You are designing the magnet body of a spring-applied brake in a servo motor. Its coil pulls a steel armature across 0.25 mm (0.3 at worst) against 560 N of springs. z = 0 is the face towards the armature, positive into the body.

- Coil on a bobbin: 49.2 bore, 74.8 outside, 14.5 long; 24 V, 19 W.
- Six springs, 8.2 outside, 13.25 long with the brake shut, on an 86 circle at 30° and every 60°.
- M4 screws on an 87 circle at 60°, 180° and 300°: three from the front hold the fixed plate, three from behind hold the body to the end shield.
- End shield: pilot 98.05 in diameter, seat at z = 20.
- The shaft, 24.9 in diameter, turns in the middle.
- Coil leads come out at 0° and z = 7, in a sleeve 5 outside, and are already on the coil when it goes in.

The brake slips at 13.6 N m. 20,000 a year.

The body is the magnet's iron as well as the bracket, so it is mild steel S235, turned from a slug and then milled for the holes.

- It is 98 mm outside, to fit the pilot, and 20 long. The 35 mm bore stays 5 mm clear of the steel shaft, so that little flux leaks into it, and leaves an inner pole of 924 mm² in section.
- The coil pocket runs from 49 to 75 mm and is 15 deep, so the bobbin lies 0.5 below the face. The 5 mm floor gives the flux π × 49 × 5 = 770 mm² where it leaves the inner pole.
- The spring pockets are 9 mm wide and 13 deep. With the 0.25 mm gap that is the springs' fitted length. Only 1 mm of wall parts them from the coil.
- The three M4 threads run right through, so each takes a screw from both ends.
- A 5.2 mm hole takes the lead sleeve. A 3.5 mm slit joins it to the face, so the leads slide down as the coil goes in.

The pull with a hot coil at low voltage still has to be tested.

CAD program (CadQuery, mm):

```python
"""Brake body."""

import cadquery as cq

CHAMFER = 0.5
BRAKE_BACK_AT, BRAKE_L, BRAKE_OD, BRAKE_ID = 150, 20, 98, 35
BRAKE_AT = BRAKE_BACK_AT - BRAKE_L
POCKET_ID, POCKET_OD, POCKET_DEPTH = 49, 75, 15
POCKET_MIDDLE = (POCKET_ID + POCKET_OD) / 4
SPACER_CIRCLE = 87
SPACER_ANGLE = 60
SPRINGS, SPRING_CIRCLE, SPRING_ANGLE, SPRING_POCKET_D, SPRING_POCKET_DEPTH = 6, 86, 30, 9, 13
BRAKE_LEAD_AT, BRAKE_LEAD_HOLE, BRAKE_LEAD_SLIT = 137, 5.2, 3.5  # the leads ride down the slit as the coil goes in

body = (
    cq.Workplane("XY")
    .circle(BRAKE_OD / 2)
    .circle(BRAKE_ID / 2)
    .extrude(BRAKE_L)
    .edges("%CIRCLE")
    .chamfer(CHAMFER)
)

pocket = cq.Workplane("XY").circle(POCKET_OD / 2).circle(POCKET_ID / 2).extrude(POCKET_DEPTH)

spring_pockets = (
    cq.Workplane("XY")
    .polarArray(SPRING_CIRCLE / 2, SPRING_ANGLE, 360, SPRINGS)
    .circle(SPRING_POCKET_D / 2)
    .extrude(SPRING_POCKET_DEPTH)
)

spacer_holes = (
    cq.Workplane("XY")
    .polarArray(SPACER_CIRCLE / 2, SPACER_ANGLE, 360, 3)
    .circle(4 / 2)  # M4, for a screw from each side
    .extrude(BRAKE_L)
)

lead_hole = (
    cq.Workplane("YZ", origin=(POCKET_MIDDLE, 0, BRAKE_LEAD_AT - BRAKE_AT))
    .circle(BRAKE_LEAD_HOLE / 2)
    .extrude(BRAKE_OD / 2 - POCKET_MIDDLE)
)

lead_slit = (
    cq.Workplane("XY", origin=(POCKET_MIDDLE, 0, 0))
    .box(BRAKE_OD / 2, BRAKE_LEAD_SLIT, BRAKE_LEAD_AT - BRAKE_AT, centered=(False, True, False))
)

result = body.cut(pocket).cut(spring_pockets).cut(spacer_holes).cut(lead_hole).cut(lead_slit)
```
